This brace steadies the keel of a multicopter's steel tube frame against the cabin's end wall. Measured from the floor at mid-aircraft (x to port, y aft, z up, mm), it starts at (500, -840, 575) on a 35 mm tube that runs across. It ends at (0, -1130, 320) on the 40 mm keel, which runs fore and aft. A mirrored brace reaches the same keel point from starboard.

The same piece, turned half round, serves the rear on the starboard side. That makes two per aircraft and ten a year. The front one also carries a light belly panel at two points.

At full thrust the keel pushes up here with about 2.5 kN, shared by the two braces. It gets spray from the ground.

The brace is 632 mm long between nodes and drops 255 mm. Its half of the 2.5 kN therefore becomes 1.25 x 632 / 255 = 3.1 kN along the tube.

A straight 42CrMo4 tube, 25 mm across with a 0.8 mm wall, has 61 mm² of steel and sees 51 MPa. It would buckle at about 22 kN, which leaves a reserve for landings at little mass.

It is sawn from stock and notched at both ends, for a 35 mm and a 40 mm tube, with 0.25 mm a side for fit-up before welding. The two host tubes run at right angles to each other, so the notches are turned against one another and the piece is handed. Half a turn about the vertical keeps the hand, which is why one piece serves front and rear.

42CrMo4 rusts in spray. The brace is therefore welded all round at both ends, which shuts water out of the tube, and painted with the frame.

CAD program (OpenSCAD, mm):

```openscad
// Keel brace left, in its own coordinates: the origin is its upper node, on the axis of the 35 mm tube, and z runs down the brace to the keel.

$fn = 96;

BAY_Y = 1655;
HOOP_HALF = 815;
BULK_Y = BAY_Y - HOOP_HALF;
KEEL_Z = 320;
WAIST_Z = 575;
KEEL_BRACE = [[500, -BULK_Y, WAIST_Z], [0, -1130, KEEL_Z]];
ROOT_GAP = 0.25;  // the notcher is so much wider a side than the tube,
BED = 0.2;        // which beds into its notch
T40 = [40, 1.2];
T35 = [35, 1];
T25_LIGHT = [25, 0.8];  // braces that stay under half their yield at full thrust
X = [1, 0, 0];
Y = [0, 1, 0];
Z = [0, 0, 1];
eps = 0.1;

function unit(v) = v / norm(v);

// The brace's place: z along the tube, x along the first notch.
run = KEEL_BRACE[1] - KEEL_BRACE[0];
long = norm(run);
z_dir = unit(run);
x_dir = unit(X - z_dir * (X * z_dir));
y_dir = cross(z_dir, x_dir);

function to_local(v) = [v * x_dir, v * y_dir, v * z_dir];

module tube(size, long) {
    difference() {
        cylinder(d = size[0], h = long);
        translate([0, 0, -eps])
            cylinder(d = size[0] - 2 * size[1], h = long + 2 * eps);
    }
}

// The notcher's cut for a tube that runs along way through the node at end; out points out of the brace.
module notch(end, out, way, diameter) {
    reach = (diameter + T25_LIGHT[0]) / 2 / norm(cross(way, out)) + 2;
    bed = unit(cross(cross(way, out), way)) * BED;
    translate(end + bed)
        rotate([0, acos(way[2]), atan2(way[1], way[0])])
            cylinder(d = diameter + 2 * ROOT_GAP, h = 2 * reach, center = true);
}

difference() {
    tube(T25_LIGHT, long);
    notch([0, 0, 0], -Z, to_local(X), T35[0]);    // Waist bar
    notch([0, 0, long], Z, to_local(-Y), T40[0]); // Front keel
}
```
